At ON, the cover of a busway breaker plug must stay shut unless a screwdriver frees it, yet it must still close at ON; this hook, carried by the cover on a 7 mm pivot, does that against a catch on the crank. From the pivot, with "inboard" meaning away from the end wall, the catch fills 0 to 3 mm inboard and 13 to 23 mm behind, and the crank's boss begins 38 mm behind; a 7 mm stop stands 21.8 mm inboard and 15.9 mm behind, and a compression spring of 5.8 mm bore, 19.5 mm long, pushes back from the cover, 13.5 mm in front of the pivot and 24 mm inboard. The screwdriver enters through the wall 29 mm behind and 39 mm above and pushes inboard; a pull on the cover loads the hook with 160 N, and 2,000 a year are needed, for indoor use.

The hook works in one plane and is pushed from well above it, so it is 2.5 mm S355, laser-cut, with one paddle bent up, and zinc plated.

The barb's face lies 25 mm behind the pivot, 2 mm behind the catch, and spans the catch's full thickness. The pull acts 1.5 mm inboard of the pivot, which turns the hook further onto the catch and not off it. The weakest section, the 11.3 mm neck between pivot and barb, sees 160 x 10.4 / 53 = 31 MPa in bending.

A turn of 18° brings the barb's tip 5.3 mm inboard, 2.3 mm clear of the catch. A slot round the stop ends the turn there. The barb's sloping back lets the closing cover push the hook aside at ON.

The paddle is 20 mm wide, from 24 to 44 mm behind the pivot. It needs that width because the screwdriver's tip slides along it from 29 to 41.5 mm as the hook turns. A 4 mm spigot keeps the spring in place.

The part in FreeCAD (millimetres):

```python
"""Cover hook. Its ramped barb snaps behind the crank's catch at ON; a screwdriver through the end wall pushes the paddle to free it."""

import FreeCAD as App
import Part
from FreeCAD import Vector
from math import cos, radians, sin

THIN = 1.5
PLATE = 2.5
PLATE_R = 2
PLAY = 0.2
SHOULDER_D = 7
PIVOT_HOLE = 7.3
HUB_Z = -14
HUB_Y = 70
CATCH_R = 32
PAWL_Y, PAWL_LIFT, PAWL_STOP = 15, 18, (27, 144)  # the stop screw by radius and angle
BARB_X, BARB_Y, PAWL_THROAT, PAWL_BACK = 2.5, HUB_Y - CATCH_R + 2 - PAWL_Y, -6, -30
PADDLE_Y = (24, 44)
RELEASE_HOLE = (44, 25)
HOOK_SPRING, HOOK_SPRING_X = (0.6, 7, 27, 19.5), -24


def polar(length, angle):
    return Vector(length * cos(radians(angle)), length * sin(radians(angle)), 0)


seat = THIN - PAWL_Y + HOOK_SPRING[3]
radius, middle, half = PAWL_STOP[0], PAWL_STOP[1] - PAWL_LIFT / 2, radians(PAWL_LIFT / 2)
low = -PLATE / 2

outline = [(8, -8), (8, 9), (PAWL_THROAT, 9), (PAWL_THROAT, BARB_Y), (BARB_X, BARB_Y), (BARB_X, BARB_Y + 2),
           (PAWL_THROAT - 1, BARB_Y + 15), (PAWL_BACK, PADDLE_Y[1]), (PAWL_BACK, seat), (-18, seat), (-7, -8), (8, -8)]
hook = Part.Face(Part.makePolygon([Vector(x, y, low) for x, y in outline])).extrude(Vector(0, 0, PLATE))
corners = [e for e in hook.Edges if e.CenterOfMass.y < -7.99 and abs(e.Length - PLATE) < 1e-6]
hook = hook.makeFillet(5, corners)

# a spigot for the spring
hook = hook.fuse(Part.makeBox(4, 10, PLATE, Vector(HOOK_SPRING_X - 2, seat - 5, low)))

pivot = Part.makeCylinder(PIVOT_HOLE / 2, PLATE, Vector(0, 0, low))

slot_r = PIVOT_HOLE / 2 + PLAY
reach = radius * sin(half) + SHOULDER_D / 2 - slot_r
a, b = Vector(-reach, -slot_r, low), Vector(reach, -slot_r, low)
c, d = Vector(reach, slot_r, low), Vector(-reach, slot_r, low)
slot = Part.Face(Part.Wire([
    Part.LineSegment(a, b).toShape(),
    Part.Arc(b, Vector(reach + slot_r, 0, low), c).toShape(),
    Part.LineSegment(c, d).toShape(),
    Part.Arc(d, Vector(-reach - slot_r, 0, low), a).toShape(),
])).extrude(Vector(0, 0, PLATE))
slot.Placement = App.Placement(polar(radius * cos(half), middle), App.Rotation(Vector(0, 0, 1), middle + 90))

hook = hook.cut(pivot).cut(slot)

# the paddle, bent up from the plate's inboard edge
outer, inner = PAWL_BACK - 5 - PLATE / 2, PAWL_BACK - 5 + PLATE / 2
bend_x, bend_z = inner + PLATE_R, PLATE / 2 + PLATE_R
top = RELEASE_HOLE[1] - HUB_Z + 10


def at(x, z):
    return Vector(x, PADDLE_Y[1], z)


def on_bend(r):
    return at(bend_x - r * cos(radians(45)), bend_z - r * sin(radians(45)))


section = Part.Wire([
    Part.LineSegment(at(PAWL_BACK, low), at(bend_x, low)).toShape(),
    Part.Arc(at(bend_x, low), on_bend(PLATE_R + PLATE), at(outer, bend_z)).toShape(),
    Part.LineSegment(at(outer, bend_z), at(outer, top)).toShape(),
    Part.LineSegment(at(outer, top), at(inner, top)).toShape(),
    Part.LineSegment(at(inner, top), at(inner, bend_z)).toShape(),
    Part.Arc(at(inner, bend_z), on_bend(PLATE_R), at(bend_x, PLATE / 2)).toShape(),
    Part.LineSegment(at(bend_x, PLATE / 2), at(PAWL_BACK, PLATE / 2)).toShape(),
    Part.LineSegment(at(PAWL_BACK, PLATE / 2), at(PAWL_BACK, low)).toShape(),
])
paddle = Part.Face(section).extrude(Vector(0, PADDLE_Y[0] - PADDLE_Y[1], 0))

result = hook.fuse(paddle).removeSplitter()
Part.show(result)
```
